Forty times a year we need the part that melts nylon and brings it round a fibre tow, with its heater at 280 °C. Take the nozzle's axis and the top face as datum: on the axis the tow enters from above through an M6 heat break, and a second M6 heat break for polymer stands 12 mm to the left; both have 6.5 mm of thread and butt on bushes 4.9 mm across and 6 mm long. The nozzle, M6 with 19.5 mm of thread and the same kind of bush, comes from below, and its tip lies 70 mm under the top face, 18 mm of it outside. The tow's bush also has a nose, 2.9 mm across, which reaches 1.75 mm further down, and it carries a 1.2 mm needle that leads the tow on into the nozzle. The tow's bush has a cross hole 8.5 mm down, from which creeping melt must escape to the rear. A 6 x 30 mm, 80 W cartridge and an M3 thermistor go in as well.

Brass C360 conducts heat well, cuts clean threads and keeps enough strength at 280 °C, where 6061 would lose its temper. Sawn from 40 x 25 mm flat bar, the next stock size, the block is milled to 36 x 22 x 52 mm before its holes are drilled, reamed and tapped.

Both strands come down 3 mm channels. A 2.5 mm cross channel, 15.5 mm below the top, takes the polymer into the tow's way. It is drilled from the left side, and an M4 plug closes its mouth.

The holes for heat breaks and nozzle have flat floors 6 mm beyond the ends of these. There the bushes sit, so melt meets no open thread.

The cartridge stands 10 mm right of the nozzle's axis, with 4 mm of brass between the two holes, and an M3 screw from the front holds it. The thermistor sits between the two strands, toward the front. A 2 mm vent opens at the back, level with the bush's cross hole.

The model, in build123d:

```python
"""Heater block. y points up and z to the front; the nozzle's axis lies at x = -38, z = 30, and the top face at y = -195."""

import math
from dataclasses import dataclass
from build123d import *

PITCH = {2: 0.4, 2.5: 0.45, 3: 0.5, 4: 0.7, 5: 0.8, 6: 1, 8: 1.25, 10: 1.5, 12: 1.75, 20: 2.5}
FIBRE_X, POLYMER_X, STRAND_Z = -38, -50, 30
HEATER_X, HEATER_Y, HEATER_DEPTH, HEATER_AT, THERMISTOR_AT = (-58, -22), (-247, -195), 22, -28, (-44, 37)
MELT_Y = -210.5
MELT_D = 3
CROSS_D = 2.5
THROAT_THREAD = 6.5
NOZZLE_THREAD = 19.5
SEAT_LENGTH = 6
OVERFLOW_D = 2
OVERFLOW_DROP = 2
PLUG_THREAD, PLUG_NOSE = 3.5, (3.2, 2.5)  # the cross channel's plug


def level(z, x=0, y=0):
    """A face that looks along +z."""
    return Plane((x, y, z), x_dir=(1, 0, 0), z_dir=(0, 0, 1))


def under(z, x=0, y=0):
    """A face that looks along -z; its own y runs against the piece's."""
    return Plane((x, y, z), x_dir=(1, 0, 0), z_dir=(0, 0, -1))


def astern(x, y=0, z=0):
    """A face that looks along -x; its own x is the piece's y."""
    return Plane((x, y, z), x_dir=(0, 1, 0), z_dir=(-1, 0, 0))


def aloft(y, x=0, z=0):
    """A face that looks along +y."""
    return Plane((x, y, z), x_dir=(1, 0, 0), z_dir=(0, 1, 0))


def beneath(y, x=0, z=0):
    """A face that looks along -y."""
    return Plane((x, y, z), x_dir=(1, 0, 0), z_dir=(0, -1, 0))


def spun(profile, on=Plane.XY):
    """A solid of revolution from (diameter, z) corners."""
    outline = Wire.make_polygon([(d / 2, 0, z) for d, z in profile])
    return Solid.revolve(Face(outline), 360, Axis.Z).transform_shape(on.reverse_transform)


@dataclass
class Drilling:
    """Holes of diameter d: plain, reamed, flat-bottomed, or tapped "thread" deep. "sink" is a countersink's diameter; "above" is metal over the face."""

    name: str
    on: Plane
    points: list
    d: float
    depth: float
    thread: float = 0
    ream: bool = False
    flat: bool = False
    sink: float = 0
    above: float = 0
    fine: float = 0  # the pitch, if it isn't the coarse one

    @property
    def pitch(self):
        return self.fine or PITCH[self.d]

    @property
    def drill(self):
        return round(self.d - self.pitch, 2) if self.thread else (round(self.d - 0.2, 1) if self.d <= 13 else self.d - 0.25) if self.ream else self.d

    @property
    def point(self):
        return 0 if self.flat else self.drill / 2 * math.tan(math.radians(31))

    def solids(self, stock=0):
        sized = self.thread or (self.depth - 1 if self.ream else self.depth)
        mouth = [(self.sink, self.above), (self.sink, 0), (self.d, (self.d - self.sink) / 2)] if self.sink else [(self.d, self.above)]
        wall = [(0, self.above), *mouth, (self.d, -sized), (self.drill, -sized), (self.drill, -self.depth), (0, -self.depth - self.point)]
        return [spun(list(dict.fromkeys(wall)), Plane(self.on.from_local_coords(p), x_dir=self.on.x_dir, z_dir=self.on.z_dir)) for p in self.points]


def tapped(name, on, points, m, thread, through=False, fine=0):
    """Threads "thread" deep with three pitches of drilled hole under them, or right through a wall of that thickness."""
    pitch = fine or PITCH[m]
    return Drilling(name, on, points, m, round(thread + (2 * through + 3) * pitch, 1), thread=thread + 2 * pitch * through, fine=fine)


def machined(blank, cuts):
    """The blank with its machined features, one after the other."""
    with BuildPart() as piece:
        add(blank)
        for cut in cuts:
            add(cut.solids(), mode=Mode.SUBTRACT)
    return piece.part


STRANDS = [(FIBRE_X, 0), (POLYMER_X, 0)]
BUSH_FLOOR = HEATER_Y[1] - THROAT_THREAD - SEAT_LENGTH
OVERFLOW_Z = SEAT_LENGTH - OVERFLOW_DROP
HEATER_Z = (STRAND_Z - HEATER_DEPTH / 2, STRAND_Z + HEATER_DEPTH / 2)
HEATER_TOP, HEATER_FOOT, HEATER_SIDE = aloft(HEATER_Y[1], 0, STRAND_Z), beneath(HEATER_Y[0], 0, STRAND_Z), astern(HEATER_X[0], MELT_Y, STRAND_Z)
VENT = under(HEATER_Z[0], FIBRE_X, BUSH_FLOOR + OVERFLOW_Z)
HEATER_BLOCK_CUTS = [
    Drilling("throats", HEATER_TOP, STRANDS, 6, THROAT_THREAD + SEAT_LENGTH, thread=THROAT_THREAD + 2, flat=True),
    Drilling("melt channels", HEATER_TOP, STRANDS, MELT_D, HEATER_Y[1] - MELT_Y + 0.5),
    Drilling("heater", HEATER_TOP, [(HEATER_AT, 0)], 6, 31.5, ream=True),
    tapped("thermistor", HEATER_TOP, [(THERMISTOR_AT[0], STRAND_Z - THERMISTOR_AT[1])], 3, 6),
    Drilling("nozzle", HEATER_FOOT, STRANDS[:1], 6, NOZZLE_THREAD + SEAT_LENGTH, thread=NOZZLE_THREAD + 2, flat=True),
    Drilling("melt channel", HEATER_FOOT.offset(-NOZZLE_THREAD), STRANDS[:1], MELT_D, MELT_Y - HEATER_Y[0] - NOZZLE_THREAD),
    Drilling("cross channel plug", HEATER_SIDE, [(0, 0)], 4, PLUG_THREAD + PLUG_NOSE[1], thread=PLUG_THREAD + 1.2, flat=True),
    Drilling("cross channel", HEATER_SIDE, [(0, 0)], CROSS_D, FIBRE_X - HEATER_X[0]),
    Drilling("vent", VENT, [(0, 0)], OVERFLOW_D, HEATER_DEPTH / 2 - 1),
    tapped("heater set screw", level(HEATER_Z[1]), [(HEATER_AT, MELT_Y)], 3, 8.5, through=True),
]
x = HEATER_X
y = HEATER_Y
z = HEATER_Z
cuts = HEATER_BLOCK_CUTS

with BuildPart() as piece:
    with BuildSketch(level(z[0], sum(x) / 2, sum(y) / 2)):
        Rectangle(x[1] - x[0], y[1] - y[0])
    extrude(amount=z[1] - z[0])

result = machined(piece.part, cuts)
```
